A quadcopter's camera hangs from two upright posts, and one of these parts on each post holds one side of it. From the post's axis, the camera's side face lies 1 mm inboard, and a propeller guard begins 2.8 mm outboard near the camera's screw. The post is 3.5 mm thick and 25 mm long between two plates. The camera weighs up to 10 g, is 19 mm high, has one M2 button head screw a side (head 1.3 mm high), and reaches 5 mm ahead of those screws. It sits behind the posts and must tilt by 35 degrees without touching them. The pilot sets height and tilt by hand, without tools, and they must hold in flight at 6 g. We need 10,000 a year.

Setting by hand without a clamp suggests a soft sleeve that grips by its own squeeze. I mould it in TPU, with a 3.2 mm bore for the 3.5 mm post. At 6 mm tall, it leaves the camera's own height to limit the travel. The two mounts share 0.1 N x 6 = 0.6 N in flight; how well the grip lasts is to be tested.

A flat tab, 2 mm thick, is centred on the post's axis. Its inner face holds the camera's tilt by friction, and outboard the screw head ends at 1 + 1.3 = 2.3 mm, 0.5 mm short of the guard.

The screw hole lies 12 mm from the post's axis. At 35 degrees the camera's edge reaches 5 cos 35° + 9.5 sin 35° = 9.54 mm forward, and the post's surface beside it is 10.56 mm away, which leaves 1 mm. With the hole at 11 mm only 0.02 mm would be left, and the screw's 0.1 mm of play in its hole could use that up. At 11.5 mm the camera would clear the posts but just touch the blends between sleeve and tab: level with the sleeve's end its face reaches (5 + 3 sin 35°) / cos 35° = 8.2 mm forward, and the blends end 3.3 mm from the post's axis. At 12 mm that leaves 0.5 mm.

The mould parts in the tab's middle plane, and two side cores form the bore. Lead-ins of 0.3 mm at both ends start it on the post.

CAD program (build123d, mm):

```python
"""Camera mount."""

from build123d import *

NOSE_POST_X = 10.5
M2_CLEAR = 2.2
POST_D = 3.5
CAMERA_W = 19
CAMERA_PIVOT = 12  # a camera's face, up to 5 ahead of its screws, clears the posts by 1 and the sleeves' blends by 0.5 at 35 degrees of tilt
TAB_L = CAMERA_PIVOT + 2
SLEEVE_D, SLEEVE_H, TAB_BLEND, TAB_END_R, LEAD_IN = 5.3, 6, 1.5, 2.8, 0.3
SQUEEZE = 0.3  # by which a soft bore is smaller than what it grips
SLEEVE_BORE = POST_D - SQUEEZE
TAB_T = 2 * NOSE_POST_X - CAMERA_W

with BuildPart() as mount:
    with BuildSketch() as plan:
        Circle(SLEEVE_D / 2)
        Rectangle(TAB_T, TAB_L, align=(Align.CENTER, Align.MIN))
        fillet(plan.vertices().group_by(Axis.Y)[-2], TAB_BLEND)
    extrude(amount=SLEEVE_H / 2, both=True)
    fillet(mount.edges().filter_by(Axis.X).group_by(Axis.Y)[-1], TAB_END_R)
    with Locations(Plane.YZ), Locations((CAMERA_PIVOT, 0)):
        Hole(M2_CLEAR / 2)
    Hole(SLEEVE_BORE / 2)
    chamfer(mount.edges().filter_by(GeomType.CIRCLE).filter_by(lambda e: abs(2 * e.radius - SLEEVE_BORE) < 0.01), LEAD_IN)

result = mount.part
```
